The filling mouth of a drone's fertiliser hopper needs a cover that a person in gloves can pull off and push on in seconds, many times a day. It keeps rain out and the load in.

Take the mouth's rim as height zero. The mouth is 270 x 290 outside, with its corners cut off by 45 and rounded to 30; the two sides that are 270 apart bow out by 3 at their middle. A bead runs round the outside, 1 mm proud, about 7 below the rim. The hopper's top begins 17 below the rim. The blown hopper may vary by some tenths of a millimetre.

Air over the top can lift the cover with about 10 N. It sees sun, dust and temperatures from 0 to 40 °C. One a drone, 30,000 a year.

A rigid lid would need a catch and a separate seal. A soft one does both jobs itself, so I mould it in TPE: it stretches over the bead, and it takes up the hopper's small variations.

The skirt is 12 deep, which leaves 5 above the hopper's top. Inside it a ridge sits 8.4 to 9.6 below the rim, just under the bead. To pass, it stretches by about 0.9 a side, well under 1% of the lid's width, so it goes on by hand, and the mould's core can be pulled out the same way.

The skirt's lower edge turns out by about 3 as a grip. That is not enough for gloves: a gloved finger is some 20 thick and can't get into the gap of 5 below it, so by this edge alone the lid can't be pulled off quickly. It therefore has a pull tab 60 wide, 30 high and 4 to 5 thick, which stands up from the top's edge in the middle of one side, right over the skirt, so that the pull peels the ridge off the bead. The top is 2.5 thick, and three ribs, 10 deep and 220 long, keep it from sagging into the mouth. The pull needed to lift it off, against the 10 N from the air, is to be tested cold and warm.

The model, in CadQuery:

```python
"""Hopper lid. Height zero is the mouth's rim; the mouth's middle is at x = 66, y = 0."""

from math import radians, tan
import cadquery as cq

DRAFT = 1
WALL = 2.5
MOUTH_X = 66
MOUTH_SIZE = (270, 290)
MOUTH_CORNER = 45
LID_SKIRT = 12
LID_TAB = (60, 30, 4)  # pull tab for gloved hands: width, height, thickness at its tip
MOUTH_BEAD, MOUTH_BEAD_AT = 1, 7  # the lid is stretched over this bead


def rib(length, y, z_root, z_tip, t, draft=DRAFT):
    """A drafted wall along x, centred on the mouth, length by t at its tip."""
    grow = 2 * abs(z_tip - z_root) * tan(radians(draft))
    return (
        cq.Workplane("XY", origin=(MOUTH_X, y, z_root))
        .rect(length + grow, t + grow)
        .workplane(offset=z_tip - z_root)
        .rect(length, t)
        .loft(ruled=True)
    )


def mouth(z, out):
    """The mouth's outline at height z, grown by out."""
    x, y, c = MOUTH_SIZE[0] / 2, MOUTH_SIZE[1] / 2, MOUTH_CORNER
    half = [(x + 3, 0), (x, y - c), (x - c, y), (c - x, y), (-x, y - c)]
    points = half + [(-a, -b) for a, b in half]
    rim = cq.Wire.makePolygon([cq.Vector(MOUTH_X + a, b, z) for a, b in points], close=True)
    rim = rim.fillet2D(30, rim.Vertices())
    return cq.Workplane("XY", origin=(MOUTH_X, 0, z)).newObject(rim.offset2D(out, "arc")).toPending()


wide, z = MOUTH_BEAD + 0.1, -MOUTH_BEAD_AT
lid = (
    mouth(-LID_SKIRT, wide + WALL)
    .extrude(LID_SKIRT + WALL, taper=DRAFT)
    .faces(">Z")
    .edges()
    .fillet(2)
)
lid = lid.union(mouth(-LID_SKIRT, WALL + 4).extrude(WALL))

sections = ((-LID_SKIRT, wide), (z - 2.6, 0.1), (z - 1.4, 0.1), (z, wide + 0.1), (0, wide))
inside = cq.Solid.makeLoft([mouth(up, out).val() for up, out in sections], True)
lid = lid.cut(cq.Workplane(obj=inside))

for y in (-75, 0, 75):
    lid = lid.union(rib(220, y, 0, -10, 1.6))

edge = MOUTH_SIZE[1] / 2 + 0.5  # the tab stands over the skirt, and is rooted in the top
lid = lid.union(rib(LID_TAB[0], edge, 1, WALL + LID_TAB[1], LID_TAB[2]))

result = lid
```
